This middle floor of an underwater vehicle carries nearly everything; positions run from its centre, x forward, y to port, and 30 are needed a year. Side plates meet it at y = ±225 (M6 at x = ±115, ±230; 6 mm pins at ±172.5), and four thrusters hang at (±176, ±160) by a 7.8 mm pilot and, on a 14 mm radius, M5 bolts at 135, 225 and 315° and a 4 mm pin at 45°, counter-clockwise from noses that point to midships, 30° outboard. It also takes housing supports (M6, ±86.4, ±72), a float lying flat on top (M6, ±168, ±115) but hollow over the housing supports' screws, the camera's cheeks and servo, and the cable post, camera cheeks (M4, x = 196 and 240, y = ±55.5), a cable post (M5 at 0, 120 and 240°, 22 mm from −200, 0) that the cable's 20 mm plug passes through, and a tow plate below (M6, x = −250 and −280, y = ±22) pulling 800 N; 108 mm ducts pass at (0, ±173), a 96 mm wide camera head swings at the bow, and each thruster pushes 50 N, 93 mm below. The camera's tilt servo has a 16 mm plug that passes at (180, 84), and its lead hangs below from two clips (2.9 mm tapping screws at (262, 116) and (210, 58)).

HDPE barely floats, doesn't corrode and routes quickly from 12 mm sheet, so I use it. Its edges hold threads badly. The side screws therefore pass through 6.6 mm edge holes, with 2.7 mm of plastic above and below, into cross dowels in blind 10 mm holes 11 mm inside the edge.

The bays for the ducts are 118 mm wide, which leaves 5 mm all round. The bow notch is 100 mm wide and runs back to x = 100, so that the camera head and its leads can swing through the plate.

A thruster's 50 N at 93 mm makes 4.7 N m, and its hardest-pulled bolt sees about 130 N. Under a 10 mm washer that is 2.3 MPa, which HDPE bears. These bolt heads sit in pockets 6.5 mm deep and the tow screws are countersunk, because the float lies flat there. Four large openings let water through.

The part in CadQuery (millimetres):

```python
"""Deck. z = 0 is its underside."""

from math import cos, radians, sin
import cadquery as cq

LENGTH = 590
WIDTH = 480
SIDE_T, PLATE_T = 15, 12
INNER = WIDTH / 2 - SIDE_T
BOLT_PITCH = 115
BOLT_DEPTH = 21
DECK_BOLTS = [k * BOLT_PITCH for k in (-2, -1, 1, 2)]
DOWEL_D = 10
DOWEL_Y = 214
DOWEL_FLOOR = 1.5
FRAME_PIN, FRAME_PIN_IN, FRAME_PINS = (6, 20), 12, (-1.5 * BOLT_PITCH, 1.5 * BOLT_PITCH)  # locate the side plates
PIN_GRIP = 0.1
PIN_PLAY = 0.1
OPENING_R = 12
FLOOD_HOLES = [((0, 0), 120, 150), ((-140, 0), 56, 150), ((-255, 115), 44, 110), ((-255, -115), 44, 110)]
SIDES = (-1, 1)
CORNERS = [(1, -1), (1, 1), (-1, -1), (-1, 1)]
CLEAR = {2: 2.4, 2.5: 2.9, 3: 3.4, 4: 4.5, 5: 5.5, 6: 6.6}
WASHER = {3: (3.2, 7, 0.5), 4: (4.3, 9, 0.8), 5: (5.3, 10, 1), 6: (6.4, 12, 1.6)}
SINK_D = {4: 9, 6: 13.5}
NOTCH_W, NOTCH_X, NOTCH_R, LOBE_R = 100, 100, 20, 18
BAY_R = 59
WELL_X = 168
WELL_Y = 115
THRUSTER_X, THRUSTER_Y, THRUSTER_Z, VECTOR = 176, 160, 149, 30
PAD_X = 52
PILOT_D = 8
PIN = (4, 10)
PYLON_CIRCLE = 14
PYLON_ANGLES = (135, 225, 315)
PIN_ANGLE = 45
PYLON_SINK = (11, 6.5)
SADDLE_T = 15
SADDLE_SCREW = 72
TILT_X = 228
CHEEK_Y = 48
CHEEK_T = 15
CHEEK_SCREWS = (-32, 12)
CLIP_HOLES = [(262, 116), (210, 58)]
CLIP_PILOT = 2.3
SERVO_WAY = (180, 84)
SERVO_WAY_D = 20
STAY_X = 100
EYE_W = 9
SADDLE_FACE = STAY_X - EYE_W / 2 - WASHER[6][2]  # the housing support's face: a washer parts it from the 9 mm wide end of a stay at x = 100
POST_X = -200
POST_CIRCLE = 22
POST_WAY = 24
TOW_BOLT_XS = (-250, -280)
TOW_BOLT_Y = 22


def polar(r, angle):
    return r * cos(radians(angle)), r * sin(radians(angle))


def edge_holes(body, xs, d, depth):
    for s in SIDES:
        edge = cq.Plane(origin=(0, s * INNER, PLATE_T / 2), xDir=(1, 0, 0), normal=(0, s, 0))
        body = body.cut(cq.Workplane(edge).pushPoints([(x, 0) for x in xs]).circle(d / 2).extrude(-depth))
    return body


def dowel_holes(xs):
    return [(x, s * DOWEL_Y) for s in SIDES for x in xs]


def side_joints(body, bolts):
    """What holds a plate between the side plates: cross dowels, their screws' holes and two pins an edge."""
    top = cq.Workplane("XY", origin=(0, 0, PLATE_T))
    body = body.copyWorkplane(top).pushPoints(dowel_holes(bolts)).hole(DOWEL_D, PLATE_T - DOWEL_FLOOR)
    body = edge_holes(body, bolts, CLEAR[6], BOLT_DEPTH)
    return edge_holes(body, FRAME_PINS, FRAME_PIN[0] - PIN_GRIP, FRAME_PIN_IN)


PAD_PIN = polar(PYLON_CIRCLE, PIN_ANGLE)


def rounded_block(length, width, r):
    return cq.Workplane("XY").box(length, width, PLATE_T, centered=(True, True, False)).edges("|Z").fillet(r)


def notches():
    """The camera's notch and the bays of the two vertical thrusters."""
    notch = rounded_block(LENGTH / 2, NOTCH_W, NOTCH_R).translate((NOTCH_X + LENGTH / 4, 0, 0))
    bays = (
        cq.Workplane("XY")
        .pushPoints([(0, s * INNER) for s in SIDES])
        .slot2D(2 * PAD_X + 2 * BAY_R, 2 * BAY_R, 90)
        .extrude(PLATE_T)
    )
    return notch, bays


def thruster_place(sx, sy):
    nose_x, nose_y = polar(1, VECTOR)
    return cq.Plane(
        origin=(sx * THRUSTER_X, sy * THRUSTER_Y, THRUSTER_Z),
        xDir=(0, 0, 1),
        normal=(-sx * nose_x, sy * nose_y, 0),
    )


LEVEL_THRUSTERS = [thruster_place(sx, sy) for sx, sy in CORNERS]
PAD = cq.Plane(origin=(PAD_X, 0, 0), xDir=(0, 0, 1), normal=(1, 0, 0))


def on_pads(points):
    """Plan positions of points on the thrusters' pads."""
    return [t.toWorldCoords(PAD.toWorldCoords(p)).toTuple()[:2] for t in LEVEL_THRUSTERS for p in points]


PYLONS = [(sx * THRUSTER_X, sy * THRUSTER_Y) for sx, sy in CORNERS]
PYLON_TAPS = [polar(PYLON_CIRCLE, a) for a in PYLON_ANGLES]
PYLON_BOLTS, PYLON_PINS = on_pads(PYLON_TAPS), on_pads([PAD_PIN])
WELLS = [(sx * WELL_X, sy * WELL_Y) for sx, sy in CORNERS]
SADDLE_SCREWS = [(sx * (SADDLE_FACE - SADDLE_T / 2), sy * SADDLE_SCREW) for sx, sy in CORNERS]
CHEEK_FEET = [(TILT_X + x, s * (CHEEK_Y + CHEEK_T / 2)) for s in SIDES for x in CHEEK_SCREWS]
POST_TAPS = [polar(POST_CIRCLE, a) for a in (0, 120, 240)]
POST_SCREWS = [(POST_X + x, y) for x, y in POST_TAPS]
TOW_BOLTS = [(x, s * TOW_BOLT_Y) for x in TOW_BOLT_XS for s in SIDES]

deck = cq.Workplane("XY").box(LENGTH, 2 * INNER, PLATE_T, centered=(True, True, False))
for opening in notches():
    deck = deck.cut(opening)
deck = deck.edges("|Z and >X").filter(lambda e: abs(e.Center().y) < NOTCH_W).fillet(LOBE_R)
for (x, y), length, width in FLOOD_HOLES:
    deck = deck.cut(rounded_block(length, width, OPENING_R).translate((x, y, 0)))
deck = side_joints(deck, DECK_BOLTS)

# Holes for all that the deck carries
deck = (
    deck.copyWorkplane(cq.Workplane("XY", origin=(0, 0, PLATE_T)))
    .pushPoints(PYLONS).hole(PILOT_D)
    .pushPoints(PYLON_PINS).hole(PIN[0] + PIN_PLAY)
    .pushPoints(PYLON_BOLTS).cboreHole(CLEAR[5], *PYLON_SINK)
    .pushPoints(POST_SCREWS).hole(CLEAR[5])
    .pushPoints(SADDLE_SCREWS + WELLS).hole(CLEAR[6])
    .pushPoints(CHEEK_FEET).hole(CLEAR[4])
    .pushPoints([SERVO_WAY]).hole(SERVO_WAY_D)
    .pushPoints(CLIP_HOLES).hole(CLIP_PILOT)
    .pushPoints([(POST_X, 0)]).hole(POST_WAY)
    .pushPoints(TOW_BOLTS).cskHole(CLEAR[6], SINK_D[6], 90)  # for ISO 10642 heads
)

result = deck
```
